This terminal clamps one end of a MEGA fuse and a cable lug, and stands in a moulded glass-filled nylon base on a panel that may be metal. Measured from the panel, the base's boss is 21 mm across and runs from 2 to 14 mm, and the fuse blade must lie at 20.5 mm. Above that come the 1 mm blade, a lug up to 4.5 mm thick, a 1.6 mm washer, a 2 mm spring washer and a 6.8 mm nut, M8 × 1.25; a cover's roof lies at 43 mm. The nut is torqued to 15 N·m, the cable may pull 150 N, and live metal stays 3 mm off the panel. The joint must not loosen when nylon creeps at up to 125 °C. 40,000 are needed a year.

If the nut pulled against nylon, the joint would loosen, so the stud has its own steel collar at 20.5 mm and the whole stack clamps on that. The collar is a 13 mm hexagon that runs on down into the boss. Over 7.5 mm of depth its flats press on the nylon with at most 2 × 15,000 / (7.5 × 7.5²) = 71 MPa.

A 16.5 mm flange below it leaves a 67 mm² ledge against pull-out, 2.2 MPa at 150 N. The foot ends 4.5 mm from the panel.

The thickest stack ends at 36.4 mm. The tip at 39.5 mm leaves 3.1 mm of stud above the nut and stays under the roof.

At 40,000 a year I cold head it and roll the thread; turning from 16.5 mm bar would waste over half the steel. The thread stops 1.5 pitches above the collar, with a 0.4 mm radius at the root. Hardened to class 8.8 and zinc plated, it carries 9.4 kN at 257 MPa.

The model, in OpenSCAD:

```openscad
// M8 output stud, with z = 0 at the top of the base's boss, 14 mm above the panel.

$fn = 96;

SEAT = 20.5;  // from the panel to the collar's top, where the fuse blade lies
DECK = 14;

// M8
d = 8;
pitch = 1.25;
collar = 13;
neck_d = 7.1;
flange_d = 16.5;

M8_OUTPUT_TIP = 39.5;
POINT = 0.9;     // the tip's chamfer in pitches
RUN_OUT = 1.5;   // the neck's length in pitches
NECK_R = 0.05;   // the neck's root radius in diameters
FOOT = 4.5;      // from the panel to the live end of the stud
FLANGE_T = 2;
FLANGE_EDGE = 0.4;
eps = 0.01;

seat = SEAT - DECK;
tip = M8_OUTPUT_TIP - DECK;
end = FOOT - DECK;
r = d / 2;
neck = neck_d / 2;
point = POINT * pitch;
thread = seat + RUN_OUT * pitch;
root = NECK_R * d;

// A radius that just takes in the hexagon.
function corner_r(flats) = flats / 2 / cos(30) + 0.2;

// The 30 degree chamfer of a hexagon's corners at its top face z, as two points of a half section.
function chamfered(flats, z) =
    let (face = flats / 2 - 0.2)
    [[corner_r(flats), z - (corner_r(flats) - face) * tan(30)], [face, z]];

module half() {
    polygon(concat(
        [[0, end], [corner_r(collar), end]],
        chamfered(collar, seat),
        [for (i = [0 : 12])
            let (a = 270 - i * 90 / 12)
            [neck + root + root * cos(a), seat + root + root * sin(a)]],
        [[neck, thread - pitch / 2], [r, thread], [r, tip - point], [r - point, tip], [0, tip]]
    ));
}

// a flange against pulling out
module flange() {
    translate([0, 0, end])
        rotate_extrude()
            polygon([
                [0, 0],
                [flange_d / 2 - FLANGE_EDGE, 0],
                [flange_d / 2, FLANGE_EDGE],
                [flange_d / 2, FLANGE_T],
                [0, FLANGE_T]
            ]);
}

union() {
    // the hexagon runs down through the boss and takes the nut's torque
    intersection() {
        rotate_extrude() half();
        linear_extrude(height = 2 * (tip + eps), center = true)
            circle(r = collar / 2 / cos(30), $fn = 6);
    }
    flange();
}
```
